Please close off the tail of the robot's hose arm. It is a square aluminium tube, 45 mm outside and 41 mm inside, give or take 0.3 mm. People push the arm round by this end, so it must not dent or leave a sharp open mouth.

From the tube's end face, two M4 button screws 10 mm long enter at 8 mm depth through 4.5 mm holes, one in the middle of each side wall, opposite each other. The walls are 2 mm thick. Another piece inside begins 42 mm from the end.

Holes in the tube's floor further along drain it, but the tail should stay open to air so that the inside dries. Sun, spray, and hand pushes of about 100 N. 150 a year.

The plug backs the tube's walls from inside and gives the screws something to bite in. Acetal suits it: it neither corrodes nor sets up corrosion against the wet aluminium, and it needs no finish. It must be the black grade, stabilised with carbon black, because plain acetal turns chalky and cracks in the sun. At this number it is milled from plate, with no tool to pay for.

It is 40.7 mm square, the size of the tightest tube, with 2 mm corners. That size is the upper limit: it is milled 0 to 0.1 mm under, so that it can be tapped into that tube too. It is 16 mm long, so the screws enter at mid-length when it sits flush with the tube's end.

An 18 mm hole through the middle keeps the tail open. It leaves more than 11 mm of acetal on each side, tapped M4 right through. The screws pass 2 mm of wall and hold in 8 mm of thread, two diameters, which is ample for a hand's push.

The part in CadQuery (millimetres):

```python
"""Arm plug."""

import cadquery as cq

ARM = 45
ARM_WALL = 2
PLUG_L = 16
SIGHT_D = 18

PLUG = ARM - 2 * ARM_WALL - 0.3


def make_arm_plug():
    """Stiffens the arm's tail, and keeps it open to air. z runs along the tube, and z = 0 is the plug's mid-length, 8 mm inside the tube's end face; the screws enter along x."""
    plug = (
        cq.Workplane("XY")
        .box(PLUG, PLUG, PLUG_L)
        .edges("|Z")
        .fillet(2)
        .faces(">Z")
        .workplane()
        .hole(SIGHT_D)
    )
    screws = cq.Workplane("YZ").circle(4 / 2).extrude(PLUG / 2, both=True)
    return plug.cut(screws)


result = make_arm_plug()
```
